- It steadies four live terminal bars where they leave a tube heater, so that the cables don't strain the bars' welds inside.
- Datum: the heater's axis and middle. The bars are 16 mm thick and point to the rear at 480 and 720 mm either side of the middle. They are welded to the winding 136 mm from the axis; the cable lugs sit at 286 mm.
- The heater's earthed steel shell has a radius of 190 mm and gets warm. It is 1,800 mm long between two 3 mm end plates, which can be slotted and reach 212 mm from the axis.
- Allow 50 N sideways on a lug while its cable is fitted.
- The bars carry 100 A at over 100 V.
- 80 a year.

The board must insulate, stand the heat of the bars and be stiff, so it is rigid mica, 8 mm thick. Its outline and holes are cut by water jet in one go, as 8 mm of mica is too thick for a laser; the board is then dried.

It stands 194 to 202 mm from the axis, 4 mm clear of the shell and within the end plates' outline. A tenon 30 mm high at each end sits in a slot of the end plate, so the board needs no screws. Its shoulders are 0.2 mm short at each end, so that the end plates close on the shell and not on the board.

The bars pass through 16.5 mm holes. A 50 N pull at the lug, levered about the weld, loads the board with 50 × 150 / 62 = 121 N. If the pull is up or down, this acts along its 60 mm height, where it is stiff. For a bar 420 mm from the end the moment is 39 N·m, or 8 N/mm² through the hole.

The board touches earthed metal only at its ends, over 170 mm from the nearest bar.

The model, in build123d:

```python
"""Tap board. y = 0 is its face toward the shell, 194 mm to the rear of the heater's axis; x runs along the heater from its middle, +y to the rear, +z up."""

from build123d import *

PLATE = 3
HEATER_L = 1800
COIL_PITCH = 20
END_TURNS = 12
MIDDLE_TURNS = 48
ZONE_HALF, COIL_HALF = MIDDLE_TURNS * COIL_PITCH / 2, (MIDDLE_TURNS / 2 + END_TURNS) * COIL_PITCH
TAP_XS = (-COIL_HALF, -ZONE_HALF, ZONE_HALF, COIL_HALF)
TAP_D = 16
TAP_BOARD_T = 8
TAP_BOARD_H = 60
TAP_BOARD_TENON = 30
CUT = Mode.SUBTRACT


def both(half):
    return (-half, half)


def block(xs, ys, zs, mode=Mode.ADD):
    """A box between two x, two y and two z."""
    with Locations((min(xs), min(ys), min(zs))):
        Box(*(abs(b - a) for a, b in (xs, ys, zs)), align=Align.MIN, mode=mode)


def bosses(d, axis, span, spots=((0, 0),), mode=Mode.ADD):
    """Cylinders along "x", "y" or "z" over span; spots are the other two coordinates, in the order x, y, z."""
    k, turn = "xyz".index(axis), {"x": (0, 90, 0), "y": (90, 0, 0), "z": (0, 0, 0)}[axis]
    with Locations(*[(*spot[:k], sum(span) / 2, *spot[k:]) for spot in spots]):
        Cylinder(d / 2, abs(span[1] - span[0]), rotation=turn, mode=mode)


def holes(d, axis, span, spots=((0, 0),)):
    bosses(d, axis, span, spots, CUT)


span = (0, TAP_BOARD_T)
with BuildPart() as board:  # takes the pull of the cables off the taps; its tenons sit in the heater's ends
    block(both(HEATER_L / 2 - 0.2), span, both(TAP_BOARD_H / 2))
    block(both(HEATER_L / 2 + PLATE), span, both(TAP_BOARD_TENON / 2))
    holes(TAP_D + 0.5, "y", span, [(x, 0) for x in TAP_XS])

result = board.part
```
